- Holds the hinge pin of a spike arm on the front wall of a combat robot.
- Datum: the wall's face, at the middle of the hinge. The 12 mm pin lies across the robot, 27 mm out. It measures 11.97 mm, but 12.04 mm over the 6 mm under its head, which press into one outer lug.
- The arm ends in two ears, from 9 to 52.7 mm either side of the middle, each with a 1 mm bush flange outside. The ears sweep a radius of 12.7 mm round the pin at the back. The slot between them ends 22 mm ahead of the pin.
- The arm swings from 50 degrees below to 98 degrees above square to the wall.
- The wall has holes level with the pin: for M8 at 31 mm and for M10 at 93 mm, either side.
- Loads at the arm's point, 415 mm from the pin: 10 kN along the arm, or 2.5 kN sideways.
- Arena use, with knocks and debris. One a year.

The side blow decides this part. It twists the hinge with 2,500 x 0.415 = 1,038 N m. Lugs outside the ears, 124 mm apart, turn that into 8.4 kN of push on one and pull on the other. A third lug in the slot supports the pin's middle.

The pulled lug sits midway between an M8 and an M10 bolt. At the lug's face the 34 x 8 mm base sees 4.2 kN x 23 mm / 363 mm3 = 265 MPa. That is about where 6061 yields, so the bracket is milled from 7075, which yields near 500 MPa.

The lugs are 16 mm thick and 30 mm wide. The outer ones leave 0.3 mm beside each bush flange. All three are reamed in line to 12 mm, so the pin slides through until its last 6 mm press into the outer lug at its head.

The M8 screws lie under the swinging ears, where only about 6 mm is free, so they are countersunk flush. The lugs' outer corners have 12 mm radii, and the part is tumbled and anodised.

The model, in build123d:

```python
"""Hinge bracket."""

from collections import namedtuple
from build123d import *

LEAD_IN = 0.5
HINGE_OUT = 27
BRACKET_L, BRACKET_W, BRACKET_T, LUG_PITCH, LUG_T, LUG_W, LUG_R = 212, 34, 8, 62, 16, 30, 12
BRACKET_BOLT_Y, BRACKET_SCREW_Y = 93, 31
PIN_D = 12
LUG_OUT, LUG_TOP = LUG_PITCH + LUG_T / 2, HINGE_OUT + LUG_W / 2
CLEARANCE = {3: 3.4, 4: 4.5, 5: 5.5, 6: 6.6, 8: 9, 10: 11}
SINK, DRILL_POINT, REAM_STOCK, REAM_RUN_OUT = 2.24, 0.3, 0.2, 0.6
X, Y, Z = Vector(1, 0, 0), Vector(0, 1, 0), Vector(0, 0, 1)
UP = (Align.CENTER, Align.CENTER, Align.MIN)
RIGHT, LEFT = SIDES = (-1, 1)
Drilling = namedtuple("Drilling", "at along d depth through tap tap_depth sink ream")


def plain(at, along, d, depth, through=True, sink=0, ream=False):
    return Drilling(Vector(at), Vector(along), d, depth, through, 0, 0, sink, ream)


def clear(at, along, m, depth):
    return plain(at, along, CLEARANCE[m], depth)


def sunk(at, along, m, depth):
    return plain(at, along, CLEARANCE[m], depth, sink=SINK * m)


def on(at, z=Z, x=None):
    """The place at a point whose z axis points along z."""
    z = Vector(z)
    return Location(Plane(Vector(at), x or (X if abs(z.X) < 1e-6 else Y), z))


def drill(holes):
    """Cuts the holes into the part that is being built."""
    for kind in dict.fromkeys(h[2:] for h in holes):
        d, depth, through, tap, tap_depth, sink, ream = kind
        r, mouth = (d - REAM_STOCK * ream) / 2, (tap or d) / 2
        outline = [(0, 0), (sink / 2, 0), (mouth, mouth - sink / 2)] if sink else [(0, 0), (mouth, 0)]
        if through:
            outline += [(mouth, -depth), (0, -depth)]
        else:
            sized, drilled = tap_depth or depth, depth + REAM_RUN_OUT * ream
            outline += ([(mouth, -sized), (r, -sized)] if tap or ream else []) + [(r, -drilled), (0, -drilled - DRILL_POINT * 2 * r)]
        tool = Solid.revolve(Face(Wire.make_polygon([(u, 0, v) for u, v in outline])), 360, Axis.Z)
        with Locations(*[on(h.at, -h.along) for h in holes if h[2:] == kind]):
            add(tool, mode=Mode.SUBTRACT)


def bracket_fixings():
    """(x, thread) of the four fixings of a hinge bracket."""
    return [(s * y, m) for y, m in ((BRACKET_BOLT_Y, 10), (BRACKET_SCREW_Y, 8)) for s in SIDES]


def bracket_holes():
    """x along the wall, z out of it."""
    return [(sunk if m == 8 else clear)((x, 0, BRACKET_T), -Z, m, BRACKET_T) for x, m in bracket_fixings()]


PIN_HOLE = plain((-LUG_OUT, 0, HINGE_OUT), X, PIN_D, 2 * LUG_OUT, sink=PIN_D + 2 * LEAD_IN, ream=True)


def bracket(lugs):
    with BuildPart() as part:
        with BuildSketch():
            RectangleRounded(BRACKET_L, BRACKET_W, 5)
        extrude(amount=BRACKET_T)
        with Locations(*[(x, 0) for x in lugs]):
            Box(LUG_T, LUG_W, LUG_TOP, align=UP)
        fillet(part.edges().filter_by(Axis.X).group_by(Axis.Z)[-1], LUG_R)
        drill(bracket_holes())
    return part.part


with BuildPart() as hinge:
    add(bracket((-LUG_PITCH, 0, LUG_PITCH)))
    drill([PIN_HOLE])

result = hinge.part
```
